This gear turns a robot's head through 80 degrees to each side. It sits on a hollow spindle, 23.97 mm in diameter for 19 mm below a shoulder; a flat, 8 mm wide and 11.2 mm from the axis, is centred 13 mm below that shoulder. It is driven by an acetal gear of module 1 with 50 teeth, 50 mm away, whose teeth lie from the shoulder to 8 mm below it. The servo gives up to 2 N m and turns 180 degrees. A plate lies 25 mm below the shoulder. It runs dry indoors, and 30 are made each year.

At 50 mm between centres and module 1, a 50-tooth partner leaves 50 teeth for this gear. The ratio is 1:1, and the servo's 180 degrees cover the head's 160.

The tooth force is 2 / 0.025 = 80 N, which is light for aluminium. I choose 6061 because it runs dry against acetal and holds a thread for the set screw. The blank is turned and the teeth are hobbed 8 mm wide, to match the partner. They are 0.1 mm thin at the pitch circle, for backlash.

The bore is 24 mm, a close sliding fit, and the gear's top face lies level with the shoulder. Below the teeth a 40 mm hub continues for 10 mm. It brings an M5 set screw over the flat, 13 mm below the shoulder, clear of the teeth. The gear ends 18 mm below the shoulder, 7 mm above the plate.

The model, in CadQuery:

```python
"""Neck gear. Z points up the spindle's axis, and the spindle's shoulder is at Z = -9."""

import math
import cadquery as cq


def circle(d, angles):
    return [(d / 2 * math.cos(math.radians(a)), d / 2 * math.sin(math.radians(a))) for a in angles]


LEAD_IN = 0.5
SPINDLE_FLAT_AT = -22
MODULE, TEETH, BACKLASH, GEAR_Z, GEAR_W = 1, 50, 0.1, -17, 8
GEAR_D = MODULE * (TEETH + 2)
NECK_GEAR_OUT, NECK_GEAR_IN = [(40, -27, GEAR_Z), (GEAR_D, GEAR_Z, GEAR_Z + GEAR_W)], [(24, -27, GEAR_Z + GEAR_W)]


def stepped(steps, way):
    """The (radius, z) outline of turned steps, outside (way 1) or inside (-1), with a lead-in on each edge."""
    points = []
    for k, (d, z0, z1) in enumerate(steps):
        before, after = (way * (d - steps[j][0]) if 0 <= j < len(steps) else math.inf for j in (k - 1, k + 1))
        points += [(d / 2 - way * LEAD_IN, z0), (d / 2, z0 + LEAD_IN)] if before > 2 * LEAD_IN else [(d / 2, z0)]
        points += [(d / 2, z1 - LEAD_IN), (d / 2 - way * LEAD_IN, z1)] if after > 2 * LEAD_IN else [(d / 2, z1)]
    return points


def turned_section(outside, inside):
    return cq.Workplane("XZ").polyline(stepped(outside, 1) + stepped(inside, -1)[::-1]).close()


def gear_outline():
    """Involute teeth of 20 degrees, one of them on +X."""
    pitch_r, pressure = MODULE * TEETH / 2, math.radians(20)
    radii = (pitch_r - 1.25 * MODULE, pitch_r, pitch_r + MODULE + 0.05)
    rolls = [math.acos(pitch_r * math.cos(pressure) / r) for r in radii]
    halves = [(math.pi * MODULE / 2 - BACKLASH) / (2 * pitch_r) + math.tan(pressure) - pressure - math.tan(a) + a for a in rolls]
    flanks = [[circle(2 * r, [360 * k / TEETH + way * math.degrees(a)])[0] for r, a in zip(radii, halves)][::-way] for k in range(TEETH) for way in (-1, 1)]
    outline = cq.Workplane("XY").moveTo(*flanks[0][0])
    for flank, following in zip(flanks, flanks[1:]):
        outline = outline.threePointArc(*flank[1:]).lineTo(*following[0])
    return outline.threePointArc(*flanks[-1][1:]).close()


gear = (
    turned_section(NECK_GEAR_OUT, NECK_GEAR_IN)
    .revolve(360, (0, 0, 0), (0, 1, 0))
    .intersect(gear_outline().extrude(40, both=True))
    .cut(cq.Workplane("YZ").center(0, SPINDLE_FLAT_AT).circle(5 / 2).extrude(22))
)

result = gear
```
